On the nose of a handheld power tool, a spindle-lock button stands in a well in the housing. This part surrounds the button, keeps it in and closes a window in the nose cover. x runs back from the nose's front shoulder, y sideways, z out from the spindle's axis.
- Cover: 1.6 mm thick. Its window is 17.8 mm wide at x = 13, ends at x = 18.6, and narrows forward into a band across the cover's mouth. The cover can be pulled off forward unless this part stops it.
- Button: a rounded triangle, 7.8 mm along x by 10.6 mm, centred near x = 10. Its flange, 1 mm wider all round, must stop at z = 13.6 against 3.2 N from a spring.
- Well: 10.6 by 13.4 mm.
- Housing: two slots at x = 12.5, 2.7 mm wide, with outer faces at y = ±8.25. Just outside those faces, undersides at z = 7.6 can serve as catches.
- Nose piece: a solid block under the well and between the catches, with its top at z = 7.6 and its corners rounded to 4.4 mm. It reaches y = ±6.3 at z = 6.6 and ±7.1 at z = 5.8.
- Wiped with 70% ethanol; 5,000 are needed yearly.

Three jobs fall to one piece: hold the button down, lock the cover and fill its window. ABS moulds to the curved surface and bends enough for snap hooks.

The shield follows the nose's curve and stands 0.3 mm proud of the cover. Its rear edge blocks the cover from sliding forward. At the front it runs out into the band in the cover's mouth.

Under the shield a collar plugs into the well and ends at z = 13.6. Its opening clears the button by 0.25 mm all round, which leaves 0.75 mm of the flange caught beneath it.

Two legs snap into the housing's slots, and their barbs catch by 0.45 mm. Each leg is about 1.15 mm thick and 6 mm long from root to catch, so snapping in strains it by 1.5 × 1.15 × 0.45/6² = 2.2%. That is high for ABS but lasts only for the moment of assembly. A leg half as long would see four times as much.

The legs end at z = 6.6 to leave room for bending beside the nose piece. To pass the catches, each barb must move inward by 0.45 mm and the tip below it by about 0.55 mm. The bent tips then reach in to y = 6.5, about 0.15 mm clear of the nose piece, and the barbs keep a 45° lead-in. Legs that ran down to z = 5.8 would have a gentler lead-in but could not snap in: their tips would have to move inward by about 0.65 mm, yet the inner edges, at y = 7.05, would touch the nose piece even unbent.

Once in, the legs cannot be freed: the barbs are square on top, and the legs' roots and the housing close the way to them from the shield's seam. Two of the housing's screws lie under the cover, so to open the tool for repair the bezel must be broken out and replaced.

CAD program (CadQuery, mm):

```python
"""Bezel."""

import math
import cadquery as cq

BODY = [(-4, 12.5, 12.5), (0.5, 14.5, 14.5), (9.5, 18, 17.5), (20, 21.5, 20.5), (31, 23.5, 22), (44, 24.5, 23),
        (62, 25.5, 23.5), (86, 26.5, 24), (98, 26.5, 24), (117, 24.5, 23), (125, 23, 22), (136, 21.5, 20),
        (141, 20, 18.5), (144.3, 16, 15), (146.5, 10, 9.5)]  # x, half width, half depth
COVER = 1.6
DRAFT = 0.6
GAP = 0.05
TALL = 30
NECK_D = 15.2
LOCK_X = 10
BUTTON = [(-1, 0), (0.8, 2.3)]
BUTTON_R = 3
BUTTON_Z = 12.4
FLANGE_T = 1.2
WELL_W = 1.4
GUIDE_Z = NECK_D / 2
BEZEL = [(18.5, 0), (18.2, 4.4), (16.9, 7.6), (13.2, 8.8), (9.8, 8.2), (6.8, 6.5), (2.5, 2.8)]
RING_ARCH, RING_Z = [(3.4, 0), (2.9, 7), (1.4, 13.5)], 7  # the shield runs out into the ring in the cover's mouth
LEG_X, LEG_Y, LEG_W, LEG_T, LEG_BARB = 12.5, 8.2, 2.4, 1.25, 0.5  # the bezel's hooks
LEG_ROOT = BUTTON_Z + FLANGE_T


def stations(inset):
    """Evenly spaced rows of the body, set in from its outside."""
    line = cq.Edge.makeSpline([cq.Vector(*row) for row in BODY])
    for k in range(33):
        x, w, h = line.positionAt(k / 32).toTuple()
        along, out, _ = line.tangentAt(k / 32).toTuple()
        slope = math.atan2(out, along)
        yield x + inset * math.sin(slope), w - inset * math.cos(slope), h - inset * math.cos(slope)


def skin(inset):
    """Half of the flowing body, set in from its outside."""
    sections = []
    for x, w, h in stations(inset):
        full = 0.25 + 0.25 * (1 - math.cos(math.pi * min(max(x, 0) / 40, 1)))  # round at the nose, fuller behind
        poles = [(w, 0), (w - 0.02 * h, 0.8 * h), (full * w, 1.2 * h)]
        poles += [(-y, z) for y, z in poles[::-1]]
        arc = cq.Edge.makeBezier([cq.Vector(x - 0.015 * z, y, z) for y, z in poles])
        sections.append(cq.Wire.assembleEdges([arc, cq.Edge.makeLine(arc.endPoint(), arc.startPoint())]))
    return cq.Workplane(obj=cq.Solid.makeLoft(sections))


def bow(half):
    """The points of a smooth outline that is symmetric about the spindle."""
    return half[:0:-1] + [(x, -y) for x, y in half]


def well(grow):
    """The lock button's rounded triangle, grown, where it stands in the nose."""
    return (
        cq.Workplane(origin=(LOCK_X, 0, LEG_ROOT))
        .polyline([(x, -y) for x, y in BUTTON[:0:-1]] + BUTTON[::-1])
        .close()
        .offset2D(BUTTON_R + grow)
        .extrude(TALL - LEG_ROOT, taper=-DRAFT)
    )


def bezel_outline():
    shield = cq.Workplane().spline(bow(BEZEL)).close().extrude(TALL)
    back, y = 2 * GAP, RING_ARCH[-1][1]
    ring = (
        cq.Workplane(origin=(0, 0, RING_Z))
        .spline(bow(RING_ARCH))
        .lineTo(back, -y)
        .lineTo(back, y)
        .close()
        .extrude(TALL - RING_Z)
    )
    return shield.union(ring)


def bezel_leg(side):
    """A snap hook, short enough to bend inward clear of the nose piece."""
    hook = [(0, GUIDE_Z), (LEG_BARB, GUIDE_Z), (LEG_BARB, GUIDE_Z - 0.4), (-0.1, GUIDE_Z - 1), (0.1 - LEG_T, GUIDE_Z - 1), (-LEG_T, LEG_ROOT),
            (-3, LEG_ROOT), (-3, TALL), (LEG_BARB - 0.1, TALL), (LEG_BARB - 0.1, LEG_ROOT), (-0.1, LEG_ROOT)]
    sides = (
        cq.Workplane(origin=(LEG_X, 0, GUIDE_Z - 2))
        .rect(LEG_W - 0.2, 60)
        .extrude(TALL - (GUIDE_Z - 2), taper=-DRAFT)
    )
    return (
        cq.Workplane("YZ", origin=(LEG_X, 0, 0))
        .polyline([(side * (LEG_Y + y), z) for y, z in hook])
        .close()
        .extrude((LEG_W + 1) / 2, both=True)
        .intersect(sides)
    )


inside = skin(0.6)

bezel = skin(-0.3).cut(skin(COVER - GAP)).intersect(bezel_outline())
bezel = bezel.union(well(WELL_W - 0.1).intersect(inside))
for side in (1, -1):
    bezel = bezel.union(bezel_leg(side).intersect(inside))

result = bezel.cut(well(0.25))
```
